A launcher's drives need a cover over the rear half of their round body, between a base and a hopper whose necks are 158 mm across. With x right, y rear and z up from the pivot at the base plate's underside, the cover runs from z = 6 to the underside of the deck, which is at 145.7 mm over the chassis's two webs (x = ±22 to ±24) and rises from them at 0.7° to about 146.4 mm at the sides, and meets a removable front cover at y = 0, which it must line up.

Four chassis bosses, ready for 2.9 mm screws, have their faces at y = 64, x = ±25.5, z = 30 and 97. A power socket inside has its mouth at x = 39.6, y = 58.7, z = 70; a plug with a 9 mm body must push fully home in it. It is a visible part, handled by children indoors, and 30,000 a year are needed.

Everything that passes through this cover runs front to back, so one mould drawn to the rear makes it without slides. ABS takes the paint and the knocks. The skin is 2 mm thick, 79 mm in radius at the ends to match the necks, and 76.5 mm at the waist.

The screw bosses lie about 9 mm inside the skin. Four tapered wells, 6.4 mm wide at their mouths, sink the heads out of sight and end in 2 mm seats on the boss faces, so short screws do.

The plug gets a tapered well, about 10.7 mm wide at its mouth and 10.5 mm at its inner end, that ends 0.3 mm short of the socket. Its 9 mm body can enter, and the barrel seats fully without the shell touching the socket.

The top edge tucks under the deck with 0.1 mm of clearance. At each side a tongue, 11 mm high, reaches about 4 mm past the joint and lines up the front cover.

The part in FreeCAD (millimetres):

```python
"""Rear shell. Screwed to the frames under the deck's rim."""

import math
import FreeCAD as App
import Part
from FreeCAD import Vector

WALL = 2
DRAFT = 0.7
PLAY = 0.3
CASE_SCREW = (2.9, 9.5)
CLEAR_D = {2.2: 2.4, 2.9: 3.2}
WELL_D, WELL_BOSS_D = 6.2, 9.6  # counterbore for a case screw's head, and the tube round it
NECK_R = 79
WAIST_R = 76.5
SHELL_Z = 6
DECK_Z = 148
WAIST_Z = (SHELL_Z + DECK_Z) / 2
SEAM = 0.1
DECK_T = 2.3  # at the webs; the underside rises from there by the draft
WEB_X = 22
WEB_OUT = WEB_X + WALL
WEB_REAR_Y = 64
FOOT_X = 25.5
REAR_SCREW_Z = (30, 97)
BOARD_T = 1.6
MAIN_AT = (26, 82)
MAIN_POST_H = 7.5
SOCKET_AT = (19, -12)  # its rear terminal, on the main board
SOCKET_FRONT, SOCKET_AXIS = 13.7, 6.5
SOCKET_WELL_D = 11  # in the rear shell, round the plug
FRONT = Vector(0, -1, 0)
REAR = Vector(0, 1, 0)


def lean(length):
    """How far a drafted face leans in over this length."""
    return length * math.tan(math.radians(DRAFT))


REAR_SCREWS = [(side * FOOT_X, z) for side in (-1, 1) for z in REAR_SCREW_Z]
WELL_X = WEB_OUT + MAIN_POST_H + BOARD_T + SOCKET_AXIS
WELL_Y = MAIN_AT[0] + SOCKET_AT[0] + SOCKET_FRONT + PLAY
WELL_Z = MAIN_AT[1] + SOCKET_AT[1]


def post(at, way, d, length):
    """A drafted boss or pocket."""
    return Part.makeCone(d / 2, d / 2 - lean(length), length, Vector(*at), way)


def bore(at, way, d, depth):
    return Part.makeCylinder(d / 2, depth, Vector(*at), way)


def rib(at, size, height):
    """A drafted block that stands towards the front."""
    x, y, z = at
    outlines = []
    for rise in (0, height):
        dx, dz = size[0] / 2 - lean(rise), size[1] / 2 - lean(rise)
        corners = [(-dx, -dz), (dx, -dz), (dx, dz), (-dx, dz), (-dx, -dz)]
        outlines.append(Part.makePolygon([Vector(x + u, y - rise, z + v) for u, v in corners]))
    return Part.makeLoft(outlines, True, True)


def waist(inset, bottom=SHELL_Z, top=DECK_Z):
    """The core's concave body, with its skin moved in by inset."""
    end = NECK_R - inset
    skin = Part.BSplineCurve()
    skin.interpolate([Vector(end, 0, SHELL_Z), Vector(WAIST_R - inset, 0, WAIST_Z), Vector(end, 0, DECK_Z)])
    ends = [(end, DECK_Z), (end, top), (0, top), (0, bottom), (end, bottom), (end, SHELL_Z)]
    rest = Part.makePolygon([Vector(x, 0, z) for x, z in dict.fromkeys(ends)])
    profile = Part.Face(Part.Wire([skin.toShape()] + rest.Edges))
    return profile.revolve(Vector(0, 0, 0), Vector(0, 0, 1), 360)


def under_deck(drop=0):
    """The room below the deck, whose underside rises from each web by the draft."""
    root, far = DECK_Z - DECK_T - drop, 2 * NECK_R
    roof = [(WEB_X, root), (WEB_OUT, root), (far, root + lean(far - WEB_OUT))]
    points = [(-far, -far), (far, -far), *roof[::-1], (0, root + lean(WEB_X)), *[(-x, z) for x, z in roof]]
    outline = Part.makePolygon([Vector(x, -far, z) for x, z in points + points[:1]])
    return Part.Face(outline).extrude(Vector(0, 2 * far, 0))


room = waist(WALL, SHELL_Z - 1, DECK_Z + 1)
for x, z in REAR_SCREWS:
    room = room.cut(post((x, NECK_R, z), FRONT, WELL_BOSS_D + 0.3, NECK_R - WEB_REAR_Y))
room = room.cut(post((WELL_X, NECK_R, WELL_Z), FRONT, SOCKET_WELL_D + 2 * WALL, NECK_R - WELL_Y))
for side in (-1, 1):
    room = room.cut(rib((side * (WAIST_R - WALL), 20, WAIST_Z), (4.2, 12), 20))

shell = waist(0).cut(room)
shell = shell.common(under_deck(SEAM))
rear_half = Part.makeBox(4 * NECK_R, 2 * NECK_R, 4 * NECK_R, Vector(-2 * NECK_R, SEAM, -2 * NECK_R))
shell = shell.common(rear_half)
for side in (-1, 1):  # tongues that line up the front shell
    shell = shell.fuse(rib((side * (WAIST_R - WALL - 1.1), SEAM, WAIST_Z), (1.4, 11), 4))
shell = shell.removeSplitter()
for x, z in REAR_SCREWS:
    shell = shell.cut(post((x, NECK_R, z), FRONT, WELL_D + 0.3, NECK_R - WEB_REAR_Y - WALL))
    shell = shell.cut(bore((x, WEB_REAR_Y, z), REAR, CLEAR_D[CASE_SCREW[0]], WALL))
shell = shell.cut(post((WELL_X, NECK_R, WELL_Z), FRONT, SOCKET_WELL_D, NECK_R - WELL_Y))

result = shell.removeSplitter()
Part.show(result)
```
